- The part helps to straighten a powered elbow joint. It must give 0.3 to 0.4 N m at 120° of flexion, no more, because the flexion drive has to overcome it.
- It must be slack at the extension stop, 3.5° beyond the straight arm, so that the drum can be dropped over it there.
- Room, about the elbow axis: outside a 24 mm hub, inside a 34 mm well in the housing and a 43 mm bore in the drum.
- Seats: a tangential slot in the housing and another in the drum, whose floors face each other 12.9 mm apart along the axis. With the elbow at 43°, the housing slot points to 270° and the drum slot to 162°. Flexion turns the drum anticlockwise.
- The drum slot ends about 22 mm along its tangent.
- Slow cycles, dry room, some sweat. 20 a year.

A torsion coil fits the ring-shaped space and works directly between the two slots. I wind it so that flexion tightens it, which keeps the legs pressed into their seats.

At 43° it has 4.2 turns of 1.6 mm wire on a 29 mm mean diameter. Its rate is 190,000 × 1.6⁴ / (64 × 29 × 4.2) = 160 N mm per radian. Over about 123° that makes 0.34 N m. A 1.4 mm wire would give only 0.2 N m.

The model shows the spring as it sits at 43°, already wound up by 46°. It must be made to its free shape, which it has 3° beyond the straight arm: 4.07 turns on a 29.9 mm mean diameter, with the drum leg pointing to 116° instead of 162°. Made as drawn, it would give only 0.21 N m at 120°.

Tightening shrinks the coil to about 27.6 mm mean, so 1 mm stays free round the hub. The bending stress is near 850 MPa, which calls for hard spring wire; stainless 301 also stands sweat.

The legs are straight, 24 mm long at the housing and 21 mm at the drum, so bending needs no hooks. A pitch of 2.6 mm leaves 1 mm between turns and brings the second leg up to its slot.

The model, in FreeCAD:

```python
"""Return spring, as it sits at 43° of flexion: wound up by 46°, not in its free shape."""

import math
import FreeCAD as App
import Part
from FreeCAD import Vector

SPRING_WIRE = 1.6
SPRING_R = 14.5
SPRING_TURNS = 4.2
SPRING_PITCH = 2.6
SPRING_LEGS = (24, 21)


def polar(radius, angle):
    return radius * math.cos(math.radians(angle)), radius * math.sin(math.radians(angle))


def spring_legs():
    """For each leg: where it leaves the coil, its heading and its length."""
    turn = 360 * SPRING_TURNS
    return ((Vector(SPRING_R, 0, 0), Vector(0, -1, 0), SPRING_LEGS[0]),
            (Vector(*polar(SPRING_R, turn), SPRING_PITCH * SPRING_TURNS), Vector(*polar(1, turn + 90), 0), SPRING_LEGS[1]))


helix = Part.makeHelix(SPRING_PITCH, SPRING_PITCH * SPRING_TURNS, SPRING_R)
tangent = Vector(0, 2 * math.pi * SPRING_R, SPRING_PITCH)
profile = Part.Wire(Part.makeCircle(SPRING_WIRE / 2, Vector(SPRING_R, 0, 0), tangent))
coil = Part.Wire(helix.Edges).makePipeShell([profile], True, True)

ends = [f for f in coil.Faces if isinstance(f.Surface, Part.Plane)]
legs = []
for root, heading, length in spring_legs():
    end = min(ends, key=lambda f: f.CenterOfMass.distanceToPoint(root))
    legs.append(end.extrude(heading * length))

result = coil.multiFuse(legs)
Part.show(result)
```
